An optical encoder's circuit board has to be held square and central behind a motor's rear shield. The datum is the shield's rear face and the shaft axis. Angles run anticlockwise from the right-hand horizontal, as seen from the shaft's output end.

- A machined nose on the shield, 31 mm across, stands 3.5 mm out and is there to centre your part.
- A picked shim, nominally 0.4 mm, lies on the datum face under your part. The board's near face belongs 10.6 mm from the datum.
- A glass disc 29.5 mm across turns between 7.8 and 8.8 mm from the datum.
- The shield has two M2.5 threads on a 39.5 mm circle, at 15° and 195°.
- The board is 1.6 mm thick, with two 1.3 mm locating holes at 16.5 mm radius, at 120° and 290°.
- The cover leaves 50 mm across.

The shield may reach 100 °C and the board should stay cooler. The sensor's place over its track depends on this part. 50,000 a year.

The part must hold size when hot and pass little heat, which rules out a metal ring. Glass-filled PPS does both, and moulds closely enough for the locating features.

It is a ring 35 mm across and 10.2 mm high, which with the 0.4 mm shim puts the board at 10.6 mm. The bore is 31.1 mm at the seat, 0.1 mm over the nose, with a 0.4 mm lead-in. It opens to 31.3 mm at the board end for draft and clears the glass disc by about 0.9 mm a side.

Two lugs, 6.4 mm wide, run the full height at 15° and 195°. One pair of long screws through them clamps board, body and shim together. Two pegs, 1.2 mm at the root and 1 mm at the tip, enter the board's holes and set the sensor over its track. At that end the wall runs from 15.65 to 17.3 mm radius, so the pegs stand in its middle.

The model, in CadQuery:

```python
"""Encoder body. Carries the board on two pegs, which set the sensor over its track, and keeps the motor's heat from it.

z = 0 is the face on the shim, 0.4 mm behind the shield's rear face. z points toward the shield, so the board lies at z = -10.2.
"""

from math import cos, radians, sin, sqrt
import cadquery as cq

CLEAR = {2: 2.2, 2.5: 2.9, 3: 3.4}
LEAD = 0.4
DRAFT = 1
SHIELD_NOSE_D = 31
ENCODER_H = 10.2
ENCODER_D = 35
ENCODER_PCD = 39.5
ENCODER_ANGLE = 15
ENCODER_BORE = SHIELD_NOSE_D + 0.1
BOARD_T = 1.6
BOARD_PEG_R = 16.5
BOARD_PEG_ANGLES = (120, 290)
BOARD_PEG_D = 1.2


def turned(point, angle):
    """A point turned about the axis."""
    c, s = cos(radians(angle)), sin(radians(angle))
    return (point[0] * c - point[1] * s, point[0] * s + point[1] * c)


def circle_of(pcd, count, start=0):
    return [turned((pcd / 2, 0), start + 360 / count * k) for k in range(count)]


def half_section(corners):
    """The sketch of a turned shape."""
    return cq.Workplane("XZ").polyline(corners).close()


def cones(points, z, bottom_r, top_r, height):
    """Upright cones standing on z at the points."""
    cone = cq.Solid.makeCone(bottom_r, top_r, height)
    return (
        cq.Workplane("XY", origin=(0, 0, z))
        .pushPoints(points)
        .eachpoint(lambda loc: cone.moved(loc), useLocalCoordinates=True)
    )


ENCODER_HOLES = circle_of(ENCODER_PCD, 2, ENCODER_ANGLE)
BOARD_PEGS = [turned((BOARD_PEG_R, 0), angle) for angle in BOARD_PEG_ANGLES]


def encoder_outline():
    """The round body with its two ears along x, the corners between them rounded."""
    r, ear_x, ear_r, corner_r = ENCODER_D / 2, ENCODER_PCD / 2, 6.4 / 2, 1
    # centre of a corner's arc, and where that arc meets the round body
    corner_y = ear_r + corner_r
    corner_x = sqrt((r + corner_r) ** 2 - corner_y**2)
    x, y = corner_x * r / (r + corner_r), corner_y * r / (r + corner_r)
    return (
        cq.Workplane("XY")
        .moveTo(x, y)
        .threePointArc((0, r), (-x, y))
        .tangentArcPoint((-corner_x, ear_r), relative=False)
        .lineTo(-ear_x, ear_r)
        .threePointArc((-ear_x - ear_r, 0), (-ear_x, -ear_r))
        .lineTo(-corner_x, -ear_r)
        .tangentArcPoint((-x, -y), relative=False)
        .threePointArc((0, -r), (x, -y))
        .tangentArcPoint((corner_x, -ear_r), relative=False)
        .lineTo(ear_x, -ear_r)
        .threePointArc((ear_x + ear_r, 0), (ear_x, ear_r))
        .lineTo(corner_x, ear_r)
        .tangentArcPoint((x, y), relative=False)
        .close()
    )


pilot = ENCODER_BORE / 2
bore = half_section(
    [(0, 0), (pilot + LEAD, 0), (pilot, -LEAD), (pilot + 0.1, -ENCODER_H), (0, -ENCODER_H)]
).revolve(360, (0, 0, 0), (0, 1, 0))

body = (
    encoder_outline()
    .extrude(-ENCODER_H, taper=DRAFT)
    .rotate((0, 0, 0), (0, 0, 1), ENCODER_ANGLE)
    .cut(bore)
    .cut(cones(ENCODER_HOLES, -ENCODER_H, CLEAR[2.5] / 2, CLEAR[2.5] / 2 - 0.1, ENCODER_H))
    .union(cones(BOARD_PEGS, -ENCODER_H - BOARD_T, BOARD_PEG_D / 2 - 0.1, BOARD_PEG_D / 2, BOARD_T))
)

result = body
```
